- Job: holds the front ends of a drone's upper and lower body shells to its centre frame.
- Datum: centre line, midway between two frame plates; y runs aft, z up.
- The plates' inner faces lie at z = ±17.5. Both have 4.5 mm holes at x = ±44, y = -386, and end at y = -392.
- Eight M3 shell screws come in square to the shells' skin, at about (±75, -369, 90), (±55, -429, 2), (±113, -366, 15) and (±71, -381, -43). Their seats lie 4.5 mm under the skin.
- Load: up to 10 N in any direction at one screw, in a hard landing.
- Outdoors, -20 to 40 °C. The shells come off for service, so the threads see repeated use.
- 100 a year.

Eight screw points face eight directions, so a machined part would need many set-ups and a moulded one many slides. At 100 a year I sinter it in PA12 as one piece.

The core is a beam 150 mm wide, 10 mm deep and 35 mm high, which fills the gap between the plates. Its two 4.5 mm holes take through bolts, and the solid ends round them bear the clamping. A 74 × 27 mm window empties the middle.

From the beam, 8 mm struts run to bosses 9 mm across and 11 mm long, each in line with its screw. A ball joins strut and boss where the direction changes. Each boss has a 4 mm hole, 7.5 mm deep, for an M3 insert, because screws driven straight into nylon would wear it at every service. On the longest strut, 10 N at about 80 mm gives 800 / 50 = 16 MPa.

The part in FreeCAD (millimetres):

```python
"""Nose frame."""

import math
import FreeCAD as App
import Part
from FreeCAD import Vector

SEAM = 32
NOSE, TAIL, HALF_WIDTH = -441, 374, 130
PLAN = [(0, -441), (34, -441), (67, -438), (95, -426), (110, -398), (117, -355), (123, -300), (127, -245), (129, -200), (130, -165), (130, -135), (130, -100),
        (130, -40), (130, 40), (130, 120), (127, 190), (121, 250), (107, 304), (81, 349), (42, 372), (0, 375)]
ROOF = [(-500, 38), (-440, 64), (-380, 90), (-320, 113), (-260, 132), (-200, 147), (-140, 157), (-80, 162), (-20, 162), (40, 162), (100, 155), (160, 142), (220, 124), (280, 101),
        (340, 73), (400, 42), (460, 10)]
CANOPY_RINGS = [(0, 0, 0, 0, 0), (1, 1, 0.5, 1, 0.14), (2.5, 2, 1.5, 3, 0.29), (6, 14, 3, 9, 0.39), (10, 27, 5, 16, 0.46), (21, 35, 11, 24, 0.67), (34, 42, 20, 33, 0.88),
                (42, 47, 29, 43, 0.97), (55, 58, 50, 65, 0.988), (66, 67, 110, 115, 0.998), (75, 75, 200, 190, 1), (83, 83, 300, 275, 1), (92, 92, 390, 345, 1)]
CABIN_FROM, CABIN_TO = -430, -230  # the shoulder grows out of the bonnet here
BELLY_RINGS = [(0, 0, 0, 0, 0), (1.2, 1.2, 4, 8, 20), (4, 2.6, 17, 30, 43), (9, 5, 34, 66, 63), (17, 13, 54, 104, 77), (25, 33, 69, 136, 81), (31, 58, 82, 160, 83), (38, 70, 97, 186, 91),
               (49, 78, 114, 214, 96), (62, 90, 132, 240, 96)]
WAIST_FROM, WAIST_TO = -172, -122  # the belly draws in here for the leg pivots
SHELL_CUPS = {"canopy": [(75, -369, 90)], "belly": [(55, -429, 2), (113, -366, 15), (71, -381, -43)]}
CUP_DEPTH = 4.6
ROOT_H = 35
NOSE_BEAM_Y, NOSE_BEAM_W, NOSE_BEAM_T, NOSE_BOLT_X = -386, 150, 10, 44
BOSS_D, BOSS_L, STRUT_D = 9, 11, 8


def rod(a, b, d):
    return Part.makeCylinder(d / 2, (b - a).Length, a, b - a)


def block(width, thickness, height, radius):
    """A block round the middle of the nose beam, with its edges along Y rounded."""
    box = Part.makeBox(width, thickness, height, Vector(-width / 2, NOSE_BEAM_Y - thickness / 2, -height / 2))
    return box.makeFillet(radius, [e for e in box.Edges if e.BoundBox.YLength > thickness / 2])


def blend(points, t):
    """The point at t on the smooth curve that the points steer; t counts them."""
    i = min(max(int(t), 0), len(points) - 2)
    u = t - i
    run = [[2 * a - b for a, b in zip(points[0], points[1])], *points, [2 * a - b for a, b in zip(points[-1], points[-2])]]
    weights = ((1 - u) ** 3, 3 * u**3 - 6 * u**2 + 4, -3 * u**3 + 3 * u**2 + 3 * u + 1, u**3)
    return [sum(w * p[k] for w, p in zip(weights, run[i:i + 4])) / 6 for k in range(len(points[0]))]


OUTLINE = [*PLAN[::-1], *((-x, y) for x, y in PLAN[1:-1])]  # once round from the tail
ROUND = [*OUTLINE[-2:], *OUTLINE, *OUTLINE[:3]]


def drawn_in(u, fore, aft, nose, tail, start, end):
    """The outline's point u, drawn in at the nose, the tail and the side; the side's inset goes over from fore to aft between start and end."""
    x, y = blend(ROUND, u + 2)
    y += (nose * (TAIL - y) - tail * (y - NOSE)) / (TAIL - NOSE)
    t = min(max((y - start) / (end - start), 0), 1)
    return x * (1 - (fore + (aft - fore) * t * t * (3 - 2 * t)) / HALF_WIDTH), y


def canopy_point(u, v):
    *insets, share = blend(CANOPY_RINGS, v)
    x, y = drawn_in(u, *insets, CABIN_FROM, CABIN_TO)
    roof = blend(ROOF, (y - ROOF[0][0]) / (ROOF[1][0] - ROOF[0][0]))[1]
    return Vector(x, y, SEAM + share * (roof - SEAM))


def belly_point(u, v):
    *insets, depth = blend(BELLY_RINGS, v)
    x, y = drawn_in(u, *insets, WAIST_FROM, WAIST_TO)
    return Vector(x, y, SEAM - depth)


SHELLS = {"canopy": (canopy_point, len(CANOPY_RINGS) - 1, 1), "belly": (belly_point, len(BELLY_RINGS) - 1, -1)}


def on_shell(shell, u, v):
    """A point of the skin, and its outward normal."""
    point, _, up = SHELLS[shell]
    normal = (point(u, v + 0.01) - point(u, v - 0.01)).cross(point(u + 0.01, v) - point(u - 0.01, v))
    normal.normalize()
    return point(u, v), normal * up


def cup_seat(shell, near):
    """The plane that touches a shell's skin nearest to a point."""
    point, last, _ = SHELLS[shell]
    away = lambda uv: (point(*uv) - Vector(*near)).Length
    best, step = min(((u, v) for u in range(len(PLAN)) for v in range(last)), key=away), 0.5
    while step > 0.002:
        best, step = min(((best[0] + i * step, best[1] + j * step) for i in (-1, 0, 1) for j in (-1, 0, 1)), key=away), step * 0.7
    return on_shell(shell, *best)


CUP_LIFT = 0.1
INSERT_D, INSERT_DEPTH = 4, 7.5  # for M3 heat-set inserts
NOSE_BOSSES = []
for shell in SHELLS:
    for near in SHELL_CUPS[shell]:
        p, n = cup_seat(shell, near)
        for s in (1, -1):
            out = Vector(s * n.x, n.y, n.z)
            NOSE_BOSSES.append((Vector(s * p.x, p.y, p.z) - out * (CUP_DEPTH - CUP_LIFT), out))


def boss_on_strut(body, at, out, foot):
    knee = at - out * BOSS_L
    body = body.fuse(rod(at, knee, BOSS_D))
    body = body.fuse(Part.makeSphere(BOSS_D / 2 + 0.5, knee))
    return body.fuse(rod(knee, foot, STRUT_D)).removeSplitter()


frame = block(NOSE_BEAM_W, NOSE_BEAM_T, ROOT_H, 4)
frame = frame.cut(block(2 * NOSE_BOLT_X - 14, 2 * NOSE_BEAM_T, ROOT_H - 8, 6))
for at, out in NOSE_BOSSES:
    foot = Vector(math.copysign(min(max(abs(at.x) - 6, 62), 69), at.x), NOSE_BEAM_Y, min(max(at.z / 2, -11), 11))
    frame = boss_on_strut(frame, at, out, foot)

for at, out in NOSE_BOSSES:
    frame = frame.cut(rod(at + out * 0.5, at - out * INSERT_DEPTH, INSERT_D))
for x in (NOSE_BOLT_X, -NOSE_BOLT_X):
    frame = frame.cut(rod(Vector(x, NOSE_BEAM_Y, ROOT_H / 2 + 0.5), Vector(x, NOSE_BEAM_Y, -ROOT_H / 2 - 0.5), 4.5))

result = frame.removeSplitter()
Part.show(result)
```
